On the right of the toy triceratops's frill there's a bed for a green patch of scales, lit from behind. We need the patch, 100,000 a year.

Coordinates in the frill's plane: u up, v to the right, w outward. The bed's outline is a smooth curve, 0.05 mm outside the points (-11, 25), (-5, 25), (0.4, 29.5), (2, 36.5), (-2.3, 41.3), (-7.8, 42.7), (-12, 38), (-15, 32.6), (-14.2, 27.5). The frill's skin there is a dome, 9.6 mm high at (-5, 34.5) with 14 mm radius, running down to 7.3 mm high at (-14, 40) with 8.9 mm radius. Toward the skull it blends into the frill, and upward into the lobe under a spike, so the skin is still about 10 mm high at (-5, 25) and at (2, 36.5). The exact surface comes as a file. The bed lies 0.5 mm under that skin. It has an opening for the light that leaves a ledge 1.5 mm wide all round. The patch is bonded to the ledge, and fingers will pick at its edge.

ABS bonds well and can be moulded in the green itself, so the scales need no paint to wear off.

The underside follows the bed, so the patch sits on the whole ledge. Its ground stands 0.6 mm over the skin, and the scales another 0.3. That makes it about 1.1 to 1.4 mm thick, thin enough for some light and thick enough to fill.

The scales are uneven six-sided cells about 4.2 mm apart, with grooves of about half a millimetre. Cells that barely reach inside the outline are left out, which avoids slivers at the rim.

A gate on the rim would leave a stub in the bond line, and one on the face would show. So I put a 1.8 mm stem under the middle, where it hangs in the light's opening. It ends just below the patch's lowest edge and carries the gate.

CAD program (build123d, mm):

```python
"""Middle inlay right."""

import functools
import math
from build123d import *

DRAFT = 1
SLIGHT = 0.6
FRILL_X, FRILL_Z, FRILL_LEAN = -9, 108, 39
FRILL = Plane((FRILL_X, 0, FRILL_Z), x_dir=Vector(0, 0, 1).rotate(Axis.Y, FRILL_LEAN), z_dir=Vector(-1, 0, 0).rotate(Axis.Y, FRILL_LEAN))  # u up the frill, v across, w out of its front


def step_along(point, angle, distance):
    return point[0] + distance * math.cos(math.radians(angle)), point[1] + distance * math.sin(math.radians(angle))


SPIKES = [((56, 0), 0, "long"), ((46, 31), 42, "long"), ((23, 51), 72, "long"), ((-2, 55), 106, "long"), ((-22, 45), 148, "middle"), ((-41, 35), 135, "short")]  # base on the rim, direction
FRILL_LUMPS = [  # in u, v, w
    ((10, 0, 0), (40, 52, 12), (10, 0, 0), (40, 52, 12), 1),
    ((-14, 0, 0), (33, 28, 16), (-14, 0, 0), (33, 28, 16), 6),
    ((-27, 17, 0), (13, 13, 15), (-37, 29, 0), (6, 6, 7), 6),  # cheek
    *[((*step_along(base, angle, -27), 0), (9, 9, 10.6), (*step_along(base, angle, -14.8), 0), (14, 14, 10), 1.6) for base, angle, _ in SPIKES[:4]],  # a lobe under each long spike
    ((-5, 34.5, 0), (14, 14, 9.6), (-14, 40, 0), (8.9, 8.9, 7.3), 2.5),
]
SKULL_LUMPS = [  # in x, y, z
    ((-88, 0, 80), (16, 14.5, 30), (-88, 0, 80), (16, 14.5, 30), 1),  # beak
    ((-96, 0, 94), (12, 10, 18), (-96, 0, 94), (12, 10, 18), 8),
    ((-102, 0, 88), (6.5, 4, 15), (-102, 0, 88), (6.5, 4, 15), 8),
    ((-86, 0, 99), (14, 8.5, 16), (-54, 0, 100), (17, 16.5, 18), 2),  # snout
    ((-46, 0, 102), (18, 18, 20), (-24, 0, 104), (16, 23, 18), 8),  # skull
    ((-70, 0, 76), (12, 15, 20), (-50, 0, 74), (13, 22, 24), 6),  # upper jaw
    ((-43, 16, 97), (7, 6, 7), (-42, 24, 76), (7, 6, 6), 9),  # cheek ridge
    ((-81, 0, 109), (9, 7, 8), (-86, 0, 112), (7.5, 7.5, 6.5), 4),  # bed of the nose horn
    ((-36, 9, 109), (11, 11, 11), (-50, 12.5, 119), (8, 8, 7.5), 8),  # bed of the brow horn
    ((-71, 8, 111), (3, 3, 3), (-55, 16.5, 116), (3.5, 3.5, 3.5), 5),  # brow
    ((-55, 16.5, 116), (3, 3, 3), (-47, 19, 111), (2.5, 2.5, 2.5), 3),
    ((-58, 12.5, 101), (10, 5, 9), (-58, 12.5, 101), (10, 5, 9), 3),  # under the eye
    ((-79, 8.5, 105), (4.5, 4, 4), (-77, 11, 99), (3, 3, 3), 2),  # nostril
    ((-92, 6, 88), (6, 5, 6), (-79, 12, 87), (5, 4.5, 5), 5),  # corner of the beak
    ((-87, 10.2, 105.5), (2.5, 2.5, 2.5), (-80, 12.4, 95), (2.5, 2.5, 2.5), -2),  # crease behind the beak
]
PATCHES = {  # corners (u, v) of the scaly inlays, and the size of a scale
    "upper": ([(5, 7), (12, 5), (21, 6.5), (27, 11), (28, 15), (26, 22), (22.5, 29), (16, 31.5), (8, 25), (2, 15), (2, 9.5)], 5.5),
    "middle": ([(-11, 25), (-5, 25), (0.4, 29.5), (2, 36.5), (-2.3, 41.3), (-7.8, 42.7), (-12, 38), (-15, 32.6), (-14.2, 27.5)], 4.2),
    "cheek": ([(106, -36.6), (102, -33.4), (96, -31.6), (91.5, -31.8), (90.2, -34.6), (92.2, -37.4), (98, -38), (104, -38.8)], 2.8)}  # the last as (z, x) on the side of the skull
INLAY_DEPTH = 0.5
INLAY_PROUD = 0.6
SCALE_PROUD = 0.3
GATE_STEM_D = 1.8  # under the middle of each inlay and eye, in the opening of its bed


def direction(a, b):
    return math.degrees(math.atan2(b[1] - a[1], b[0] - a[0]))


def peg(at, z0, z1, d, draft=SLIGHT):
    """A round post of diameter d at z0 that narrows toward z1, or widens if draft is negative."""
    plane, height = Plane((at[0], at[1], z0), x_dir=(1, 0.3, 0), z_dir=(0, 0, z1 - z0)), abs(z1 - z0)
    return Solid.make_cone(d / 2, d / 2 - height * math.tan(math.radians(draft)), height, plane) if draft else Solid.make_cylinder(d / 2, height, plane)


def prism(points, z0, z1, plane=Plane.XY):
    return Solid.extrude(plane * Face(Wire.make_polygon([(x, y, z0) for x, y in points])), plane.z_dir * (z1 - z0))


def blended(total, lumps, x, y, z):
    """A distance from the surface after these lumps are blended on; they are mirrored about y = 0."""
    y = math.hypot(y, 0.5)
    for (ax, ay, az), (ar, at, ah), (bx, by, bz), (br, bt, bh), blend in lumps:
        dx, dy, dz, px, py, pz = bx - ax, by - ay, bz - az, x - ax, y - ay, z - az
        k = min(max((px * dx + py * dy + pz * dz) / (dx * dx + dy * dy + dz * dz or 1), 0), 1)
        r, t, h = ar + (br - ar) * k, at + (bt - at) * k, ah + (bh - ah) * k
        px, py, pz = (px - dx * k) / r, (py - dy * k) / t, (pz - dz * k) / h
        size = math.hypot(px, py, pz)
        away = math.copysign(size, blend) * (size - 1) / (math.hypot(px / r, py / t, pz / h) or 1)
        total = (min if blend > 0 else max)(total, away) - max(1 - abs((total - away) / blend), 0) ** 3 * blend / 6
    return total


def face_clay(u, v, w):
    c, s = math.cos(math.radians(FRILL_LEAN)), math.sin(math.radians(FRILL_LEAN))
    x, z = FRILL_X + u * s - w * c, FRILL_Z + u * c + w * s
    return blended(blended(1000, FRILL_LUMPS, u, v, w), SKULL_LUMPS, x, v, z)


def crossing(f, low, high, rounds=7):
    """Where the rising function f passes zero between low and high; the nearer end if it doesn't."""
    a, b = f(low), f(high)
    if a >= 0 or b <= 0:
        return low if a >= 0 else high
    for k in range(rounds):
        at = (low + high) / 2 if k < rounds - 3 else low + (high - low) * a / (a - b)
        value = f(at)
        low, a, high, b = (at, value, high, b) if value < 0 else (low, a, at, value)
    return low + (high - low) * a / (a - b)


UPRIGHT = FRILL.location.inverse()  # brings a shape of the upright head onto the frill
SHEET_REACH = 34


def clay_sheet(clay, plane, outline, level, top, margin=1.2):
    """A block over the outline on the plane, from the clay's level to a distance top above it."""
    def height(a, b):
        at = lambda h: clay(*plane.from_local_coords((a, b, h))) - level
        h = SHEET_REACH
        while (away := at(h)) > 0 and h > 0:
            h -= min(max(away * 0.8, 0.5), 4)
        return crossing(at, h, h + 4)
    spans = [(min(p[k] for p in outline) - margin, max(p[k] for p in outline) + margin) for k in (0, 1)]
    a, b = ([low + (high - low) * k / 9 for k in range(10)] for low, high in spans)
    sheet = Face.make_surface_from_array_of_points([[Vector(p, q, height(p, q)) for q in b] for p in a], tol=0.05)
    return plane.location * Solid.extrude(sheet, (0, 0, top))


def middle_of(corners):
    return [sum(p[k] for p in corners) / len(corners) for k in (0, 1)]


def rounded_outline(corners, inset=0.0):
    """A face bounded by a smooth curve through these corners, or one that lies inside it."""
    points = [step_along(p, direction(p, middle_of(corners)), inset) for p in corners]
    return Face(Wire([Edge.make_spline([Vector(*p, 0) for p in points], periodic=True)]))


def patch_prism(corners, inset, plane=Plane.XY):
    return plane.location * Solid.extrude(rounded_outline(corners, inset), (0, 0, 50))


def scale_outlines(corners, size):
    """The uneven six-sided scales of an inlay."""
    middle = [sum(p[k] for p in corners) / len(corners) for k in (0, 1)]
    jog = lambda x, y: (x + 0.12 * size * math.sin(2.3 * x + 1.7 * y), y + 0.12 * size * math.cos(1.9 * x - 2.9 * y))
    centres = [(middle[0] + size * (i + j % 2 / 2), middle[1] + size * j * math.sqrt(3) / 2) for i in range(-4, 5) for j in range(-4, 5)]
    cells = [[step_along(p, direction(p, c), 0.25) for p in (jog(*step_along(c, 30 + 60 * k, size / math.sqrt(3))) for k in range(6))] for c in centres]
    outline = rounded_outline(corners, 1.2)
    return [cell for cell, centre in zip(cells, centres) if outline.is_inside((*centre, 0)) or sum(outline.is_inside((*p, 0)) for p in cell) > 1]


EYE_PLANE = Plane(UPRIGHT * Plane((0, 0, 0), x_dir=(0, 0, 1), z_dir=(0, 1, 0)).location)
PATCH_PLANES = {"upper": Plane.XY, "middle": Plane.XY, "cheek": EYE_PLANE}


def inlay_slab(corners, proud, plane=Plane.XY):
    """It is gated on a stem, which ends just under its lowest edge, so that its rim goes clean into the bed."""
    over_bed = patch_prism(corners, 0, plane) & clay_sheet(face_clay, plane, corners, -INLAY_DEPTH, 6)
    low = math.floor(2 * (plane.location.inverse() * over_bed).bounding_box().min.Z) / 2
    return over_bed + plane.location * peg(middle_of(corners), low, low + 7, GATE_STEM_D, -DRAFT) - clay_sheet(face_clay, plane, corners, proud, 9, 1.6)


@functools.cache
def inlay(name):
    (corners, size), plane = PATCHES[name], PATCH_PLANES[name]
    with BuildPart() as patch:
        add(inlay_slab(corners, INLAY_PROUD + SCALE_PROUD, plane))
        gaps = patch_prism(corners, -0.5, plane) - [prism(cell, -1, 51, plane) for cell in scale_outlines(corners, size)]
        add(gaps & clay_sheet(face_clay, plane, corners, INLAY_PROUD, 6, 1.4), mode=Mode.SUBTRACT)
    return patch.part


result = inlay('middle')
```
